- Non-slip, non-marking sole under a metal levelling foot.
- The foot's underside is a flat ring, 60 mm outside and 49.2 mm inside; the bore runs straight up for more than 50 mm.
- The pad must push in by hand tools, without adhesive, and stay in when the sink is lifted.
- It may not stand out beyond the foot's 60 mm.
- Load 1,440 N; the foot turns on the floor during levelling.
- Water, grease, hot detergent.
- 4,000 a year, four to a sink.

Grip, quiet and resistance to hot detergent call for rubber. EPDM suits water and alkali, though standing grease will age it. Compression moulding gives the shape in one shot.

The sole is a 6 mm disc, 60 mm across where it meets the foot. Its edge tapers inward toward the floor, which frees it from the mould. The foot's ring presses on about 925 mm², so 1,440 N makes 1.6 MPa.

A plug 10 mm high holds the pad. It is 50.4 mm across in a 49.2 mm bore, so the rubber is squeezed 0.6 mm all round. The plug is a ring, 4.5 mm thick at its root, because a solid one would hardly give when pushed in. Its inside tapers for release, and its upper outer edge is chamfered to find the bore.

The part in FreeCAD (millimetres):

```python
"""Foot pad."""

import FreeCAD as App
import Part
from FreeCAD import Vector

FOOT_D = 60
PAD_H = 6
FOOT_BORE = 49.2
PAD_PLUG_R, PAD_PLUG_H = FOOT_BORE / 2 + 0.6, 10
PAD = [(0, 0), (FOOT_D / 2 - 2, 0), (FOOT_D / 2 - 0.5, 1.5), (FOOT_D / 2, PAD_H), (PAD_PLUG_R, PAD_H), (PAD_PLUG_R, PAD_H + PAD_PLUG_H - 2),
       (PAD_PLUG_R - 1.5, PAD_H + PAD_PLUG_H), (PAD_PLUG_R - 4, PAD_H + PAD_PLUG_H), (PAD_PLUG_R - 4.5, PAD_H), (0, PAD_H)]

profile = Part.makePolygon([Vector(r, 0, z) for r, z in PAD + PAD[:1]])
result = Part.Face(profile).revolve(Vector(0, 0, 0), Vector(0, 0, 1), 360)
Part.show(result)
```
